- A felt gear rolls along a rack and greases it. This part is the axle on which it turns, and it brings the grease to the felt.
- Datum: the face of the 20 mm machine plate on which the axle stands.
- Gear: 14.1 mm bore, 29.7 mm long with its hub, which is 20 mm in diameter. Its felt teeth lie from 6 to 30 mm off the plate.
- A hollow M8 bolt comes through the plate from behind, carries the grease and reaches 10 mm past the datum.
- Moving parts pass 38 mm off the plate.
- Motion: up to 670 rpm under a few newtons.
- The felt wears, so axle and gear must come off without disturbing the drive.
- 200 a year.

Grease has to get from the hollow bolt to the inside of the felt, so the axle is also the pipe. A 6.8 mm hole runs 18 mm up its middle, with M8 thread in the first 12 mm. A 2 mm cross hole lets the grease out 16 mm from the plate, under the felt and past the bolt's end at 10 mm.

The shank is 14 mm in diameter and 30.3 mm long. That leaves the gear 0.6 mm of end play, so tightening the bolt cannot pinch it. A head 20 mm wide and 3 mm thick keeps the gear on. The total of 33.3 mm stays 4.7 mm clear of the moving parts.

Since only the bolt holds the axle, taking it out frees axle and gear together. Only friction keeps the axle from turning with the bolt, though, and a round head would give a spanner no hold. So the head has two flats, 17 mm across, where a thin spanner holds it while the bolt is tightened or undone; that is still wider than the gear's 14.1 mm bore.

Everything is round except the cross hole and those two flats, so I turn it from free-cutting steel bar, mill the flats and blacken it. A 0.5 mm chamfer at the open end helps the gear on.

The model, in OpenSCAD:

```openscad
// Felt spindle. Grease comes in through its bolt and leaves under the felt. With the bolt out, it slides off the plate with its gear.
// The plate's face, the datum, lies at z = -20, and the axle points down from it.

$fn = 96;
eps = 0.01;

LEAD_IN = 0.5;
SPINDLE_D = 14;
SPINDLE_HEAD_D = 20;
SPINDLE_HEAD_T = 3;
SPINDLE_L = 30.3;
SPINDLE_THREAD_DEEP = 12;
SPINDLE_FEED_Z = -36;
SPINDLE_FEED_D = 2;
SPINDLE_FLATS = 17;  // across the head, for a thin spanner
BOLT_D = 8;
BOLT_CORE_D = 6.8;
PLATE_T = 20;  // the machine plate

SPINDLE_HEAD_Z = -PLATE_T - SPINDLE_L;

// A hole down from the origin, open at the top
module drilled(d, depth) {
    translate([0, 0, -depth])
        cylinder(d = d, h = depth + eps);
}

module head() {
    translate([0, 0, SPINDLE_HEAD_Z - SPINDLE_HEAD_T])
        intersection() {
            cylinder(d = SPINDLE_HEAD_D, h = SPINDLE_HEAD_T);
            // leaves two flats on the head
            cube([2 * SPINDLE_HEAD_D, SPINDLE_FLATS, 3 * SPINDLE_HEAD_T], center = true);
        }
}

module shaft() {
    r = SPINDLE_D / 2;
    rotate_extrude()
        polygon([
            [0, SPINDLE_HEAD_Z - eps],
            [r, SPINDLE_HEAD_Z - eps],
            [r, -PLATE_T - LEAD_IN],
            [r - LEAD_IN, -PLATE_T],
            [0, -PLATE_T]
        ]);
}

module spindle() {
    difference() {
        union() {
            head();
            shaft();
        }
        translate([0, 0, -PLATE_T]) {
            drilled(BOLT_CORE_D, -PLATE_T - SPINDLE_FEED_Z + SPINDLE_FEED_D);
            drilled(BOLT_D, SPINDLE_THREAD_DEEP);
        }
        translate([SPINDLE_D / 2, 0, SPINDLE_FEED_Z])
            rotate([0, 90, 0])
                drilled(SPINDLE_FEED_D, SPINDLE_D / 2);
    }
}

spindle();
```
